On each side of a mobile robot, one swinging arm joins a drive wheel and a front caster, so that both stay on uneven floors. All positions are from the middle of its pivot, which lies across the direction of travel. The caster's 60 mm square plate is centred 79 mm ahead and 48 mm inboard, with M5 screws on a 46 mm square. The drive wheel's carrier, 36 × 52 mm, is centred 92 mm behind and 8 mm outboard, with two M6 screws 15 mm before and behind its middle. Both seat from below on a plane 28 mm under the pivot. The pivot's block stands on the arm with M6 screws 14 mm before and behind the axis. The drive wheel presses up with 168 N, 53 mm outboard; the caster with 253 N, 61 mm ahead. The arm swings from -5 to 8 degrees against rubber buffers above it. Floors are indoor, sometimes wet. 2,000 a year, half for each side.

Both seats lie in one plane, so a flat plate does the work. It is laser-cut from S235 steel, 8 mm thick, and zinc-plated against wet floors. A flat plate can also be turned over, so one part serves both sides.

The thickness lets the caster's M5 and the carrier's M6 screws hold in tapped holes, without nuts above. The pivot block's screws pass through close 6.2 mm holes, which keep the wheel in line.

The highest bending lies at the block's rear screw, 78 mm from the wheel. There the plate is 48 mm wide, less the hole: 168 × 78 / (41.8 × 8² / 6) = 29 MPa. The wheel stands 45 mm outboard of the tail's middle, which adds a twist of 168 × 0.045 = 7.6 N m, about 12 MPa in the 36 mm wide tail. That leaves room for shocks from sills.

The outline runs diagonally from caster to carrier, with 40 mm radii in its inner corners. The buffers meet its flat top over the caster and behind the pivot block.

The part in FreeCAD (millimetres):

```python
"""Rocker. Turned over, it serves the other side.

The pivot's middle lies at (142, -92, 28): z = 0 is the plane of both seats, -y points ahead and +x outboard.
The 128 in ROCKER_AT is the pivot's height above the floor.
"""

import math

import FreeCAD as App
import Part
from FreeCAD import Vector

SIDES = (1, -1)
CARRIER = (36, 52, 35)
CARRIER_X = 150
CAP_SCREW_Y = 15
CASTERS = ((94, -171), (134, 148))
CASTER_PLATE = 60
CASTER_HOLES = 46
ROCKER_AT = (142, -92, 128)
ROCKER_T = 8
ROCKER_SCREW_Y = 14
CLOSE = {5: 5.2, 6: 6.2}


def outline(*corners):
    """A polygon; a corner's third number is its radius."""
    points = [Vector(x, y, 0) for x, y, r in corners]
    arcs = []
    for i, (x, y, r) in enumerate(corners):
        corner = points[i]
        back = (points[i - 1] - corner).normalize()
        ahead = (points[(i + 1) % len(points)] - corner).normalize()
        inward = (back + ahead).normalize()
        half_angle = back.getAngle(ahead) / 2
        reach = r / math.tan(half_angle)
        arcs.append((corner + back * reach,
                     corner + inward * (r / math.sin(half_angle) - r),
                     corner + ahead * reach))
    edges = []
    for i, (start, middle, end) in enumerate(arcs):
        edges.append(Part.LineSegment(arcs[i - 1][2], start).toShape())
        edges.append(Part.Arc(start, middle, end).toShape())
    return Part.Face(Part.Wire(edges))


def hole_cylinders(d, points):
    return [Part.makeCylinder(d / 2, ROCKER_T + 2, Vector(x, y, -1)) for x, y in points]


def caster_holes(x=0, y=0):
    return [(x + a * CASTER_HOLES / 2, y + b * CASTER_HOLES / 2) for a in SIDES for b in SIDES]


def cap_screws(x=CARRIER_X):
    return [(x, way * CAP_SCREW_Y) for way in SIDES]


def rocker_block_screws():
    return [(ROCKER_AT[0], ROCKER_AT[1] + way * ROCKER_SCREW_Y) for way in SIDES]


(x, y), half, outer, inner, rear = CASTERS[0], CASTER_PLATE / 2, CARRIER_X + CARRIER[0] / 2, CARRIER_X - CARRIER[0] / 2, CARRIER[1] / 2
plate = outline((x - half, y - half, 7), (x + half, y - half, 7), (outer, ROCKER_AT[1] - 35, 20), (outer, rear, 4), (inner, rear, 4), (inner, -rear, 40),
                (inner - 18, ROCKER_AT[1] - 12, 40), (x - half, y + half, 7)).extrude(Vector(0, 0, ROCKER_T))
holes = hole_cylinders(CLOSE[6], rocker_block_screws())
holes += hole_cylinders(6, cap_screws())
holes += hole_cylinders(5, caster_holes(x, y))

result = plate.cut(holes)
Part.show(result)
```
